Two racks slide in opposite directions on either side of this gear, which keeps their strokes equal. Yearly need: 3,000.

Heights are from the floor of its round pocket:

- Pocket: 15 mm across, closed by a steel rail 14 mm up.
- Racks: module 0.8, 20°, pitch lines 12.8 mm apart, mid-height 4.6 mm. They are round bars, so their teeth are about 8 mm wide at the pitch line.
- Axle: a fixed 4 mm hardened roller through the middle.
- Motion: 5 rad back and forth, 60 times a minute, greased.
- Load: slight while the racks run freely, up to 141 N at the teeth whenever only one of them is stopped, as at the end of each opening.
- Assembly: it is lowered from above between racks already in place.
- It must stay level with the racks without any part added to hold it.

Pitch lines 12.8 mm apart at module 0.8 give 16 teeth. The gear is turned and hobbed from C45, hardened, ground in the bore and blackened.

The teeth are 8 mm wide, as wide as the racks can use, and centred 4.6 mm up. At 141 N their roots bear 141 / (8 × 0.8 × 0.3) = 73 MPa. Their tips are 14.4 mm across, which leaves 0.3 mm to the pocket's wall.

An 8 mm hub keeps the height. It stands 0.6 mm below the teeth as a foot and reaches up to 13.8 mm, so only 0.2 mm of play remains under the rail and the gear cannot climb out of mesh.

Both ends of the teeth are chamfered by 0.6 mm to slide in between the racks. The bore is 4.05 mm, with chamfered mouths to find the axle.

The part in CadQuery (millimetres):

```python
"""Pinion. The long hub reaches up to the rail, which keeps the pinion in mesh."""

from math import acos, cos, pi, radians, sin, tan
import cadquery as cq

MOUTH = 0.2  # chamfer round the hub's ends
LEAD = 0.3  # chamfer at the bore's mouths
MODULE, TEETH, PRESSURE_ANGLE, BACKLASH = 0.8, 16, 20, 0.06
PITCH_R, TOOTH_PITCH = MODULE * TEETH / 2, pi * MODULE
PINION_FACE, PINION_FOOT, PINION_H, HUB_D, TOOTH_LEAD = 8, 0.6, 13.8, 8, 0.6
AXLE_BORE = 4.05


def half_section(*points):
    """The (radius, z) outline of a round piece."""
    return cq.Workplane("XZ").polyline(points).close()


def pinion_section():
    """Involute teeth, the first on +x."""
    angle = radians(PRESSURE_ANGLE)
    base, root, tip = PITCH_R * cos(angle), PITCH_R - 1.25 * MODULE, PITCH_R + MODULE
    involute = lambda a: tan(a) - a
    half_tooth = lambda r: (TOOTH_PITCH / 2 - BACKLASH) / (2 * PITCH_R) + involute(angle) - involute(acos(min(base / r, 1)))
    polar = lambda r, a: (r * cos(a), r * sin(a))
    flank = lambda r, side, turn: polar(r, turn + side * half_tooth(r))
    radii = [base + (tip - base) * (i / 5) ** 2 for i in range(6)]
    step = 2 * pi / TEETH

    section = cq.Workplane("XY").moveTo(*flank(root, -1, 0))
    for i in range(TEETH):
        turn = i * step
        section = (
            section.lineTo(*flank(base, -1, turn))
            .spline([flank(r, -1, turn) for r in radii])
            .threePointArc(polar(tip, turn), flank(tip, 1, turn))
            .spline([flank(r, 1, turn) for r in reversed(radii)])
            .lineTo(*flank(root, 1, turn))
            .threePointArc(polar(root, turn + step / 2), flank(root, -1, turn + step))
        )
    return section.close()


def pinion_outline():
    """(radius, z) of the turned blank, from the top. The teeth's ends are chamfered to slide into mesh."""
    hub, tip, shoulder = HUB_D / 2, PITCH_R + MODULE, PINION_FOOT + PINION_FACE
    return [(hub - MOUTH, PINION_H), (hub, PINION_H - MOUTH), (hub, shoulder), (tip - TOOTH_LEAD, shoulder), (tip, shoulder - TOOTH_LEAD),
            (tip, PINION_FOOT + TOOTH_LEAD), (tip - TOOTH_LEAD, PINION_FOOT), (hub, PINION_FOOT), (hub, MOUTH), (hub - MOUTH, 0)]


result = (
    half_section((0, PINION_H), *pinion_outline(), (0, 0))
    .revolve(360, (0, 0, 0), (0, 1, 0))
    .intersect(pinion_section().extrude(PINION_H))
    .faces(">Z")
    .workplane(origin=(0, 0, PINION_H))
    .hole(AXLE_BORE)
    .edges(cq.selectors.RadiusNthSelector(0))
    .chamfer(LEAD)
)
```
